Below the needle of a sewing machine turns a base with the hook and a thread trimmer. One part must hold the needle plate over the hook and carry the trimmer's motor.

Origin: the needle's axis at the table's surface; x along the hook's shaft, z up.
- Support: a flat land at z = -14, x = 30 to 52, y = ±24.
- Needle plate: a 76 mm disc, underside at z = -5, pressed with 30 N.
- Hook: 42 mm in diameter from x = 0.75 to 19, its hub on to x = 30, axis at z = -29.
- Trimmer motor: below, face at z = -14, shaft at (-12, -44), pilot 22 mm, M3 threads on a 26 mm square, 1.6 N m.
- Its knife sweeps with its underside at z = -7.3. The 11 mm hub below has a set screw at z = -9, reached from -y, 15° toward +x.
- A finger is screwed on from below at (-9, 30) and (-2, 30), M3.
- Everything turns inside a radius of 95 mm.

150 a year.

Knife, plate and hook meet here within tenths of a millimetre, so this is one piece of 6061 milled from plate in two set-ups, not an assembly of brackets.

The body is 6 mm thick, from z = -14 to -8, which leaves 0.7 mm under the sweeping knife. Only two 9 mm bosses rise a further 3 mm to carry the needle plate. They stand on opposite sides of the needle, with M3 threads right through.

A 50 x 44 mm window lets the top of the hook's rim come up, with 7 mm clear at each side. The motor's pilot sits in a 22.1 mm bore. Its screws are countersunk, as are the four M4 screws into the land, so that no head stands up beside the knife or under the needle plate. A groove runs from the bore to the -y edge for the key to the set screw, and leaves 2.5 mm of floor.

The farthest corner is about 70 mm from the axis, so it turns freely.

The part in CadQuery (millimetres):

```python
"""Plate carrier."""

import math
import cadquery as cq

HATCH_T = 5
HOOK_R = 21
HOOK_BOSS_X = 30
HOOK_REAR = 52
HOOK_TOP = -14
CARRIER_T = 6
KNIFE_AT = (-12, -44)
CLEAR = {3: 3.4, 4: 4.5}       # clearance holes


def polar(radius, angle, centre=(0, 0)):
    return centre[0] + radius * math.cos(math.radians(angle)), centre[1] + radius * math.sin(math.radians(angle))


def circle_of(diameter, count, start=45, centre=(0, 0)):
    return [polar(diameter / 2, start + 360 * i / count, centre) for i in range(count)]


def grid(us, vs):
    return [(u, v) for u in us for v in vs]


def both(offset, middle=0):
    return middle - offset, middle + offset


def sunk(part, points, size):
    """Through holes for ISO 10642 screws."""
    return part.pushPoints(points).cskHole(CLEAR[size], 2.24 * size + 0.2, 90)


CARRIER_HOLES = grid((36, 46), both(18))
PLATE_HOLES = circle_of(66, 2, 119)
KNIFE_MOTOR_HOLES = grid(both(13, KNIFE_AT[0]), both(13, KNIFE_AT[1]))
FINGER_HOLES = grid((-9, -2), [30])
CARRIER_Z = HOOK_TOP + CARRIER_T


def make_plate_carrier():
    plate = (
        cq.Workplane("XY", origin=(0, 0, CARRIER_Z))
        .polyline([(-32, -64), (10, -64), (HOOK_REAR, -26), (HOOK_REAR, 26), (20, 38), (-32, 38)])
        .close()
        .extrude(-CARRIER_T)
    )
    plate = plate.edges("|Z").filter(lambda e: abs(e.Center().x - 20) > 1).fillet(6)
    plate = plate.edges(cq.selectors.NearestToPointSelector((20, 38, HOOK_TOP + CARRIER_T / 2))).fillet(10)

    window = (
        cq.Workplane("XY", origin=((HOOK_BOSS_X - 24) / 2, 0, HOOK_TOP))
        .rect(HOOK_BOSS_X + 20, 2 * (HOOK_R + 1))
        .extrude(CARRIER_T)
        .edges("|Z")
        .fillet(4)
    )
    # way to the knife's set screw
    screw_way = cq.Workplane("XY", origin=(KNIFE_AT[0] - 1, -70, HOOK_TOP + 2.5)).box(
        10, KNIFE_AT[1] + 70, CARRIER_T - 2.5, centered=False
    )
    plate = plate.cut(window).pushPoints([KNIFE_AT]).hole(22.1).cut(screw_way)

    plate = sunk(plate, KNIFE_MOTOR_HOLES, 3)
    plate = sunk(plate, CARRIER_HOLES, 4)
    plate = plate.pushPoints(FINGER_HOLES).hole(3)

    bosses = (
        cq.Workplane("XY", origin=(0, 0, CARRIER_Z))
        .pushPoints(PLATE_HOLES)
        .circle(9 / 2)
        .extrude(-HATCH_T - CARRIER_Z)
    )
    boss_holes = (
        cq.Workplane("XY", origin=(0, 0, HOOK_TOP))
        .pushPoints(PLATE_HOLES)
        .circle(3 / 2)
        .extrude(-HATCH_T - HOOK_TOP)
    )
    return plate.union(bosses).cut(boss_holes)


result = make_plate_carrier()
```
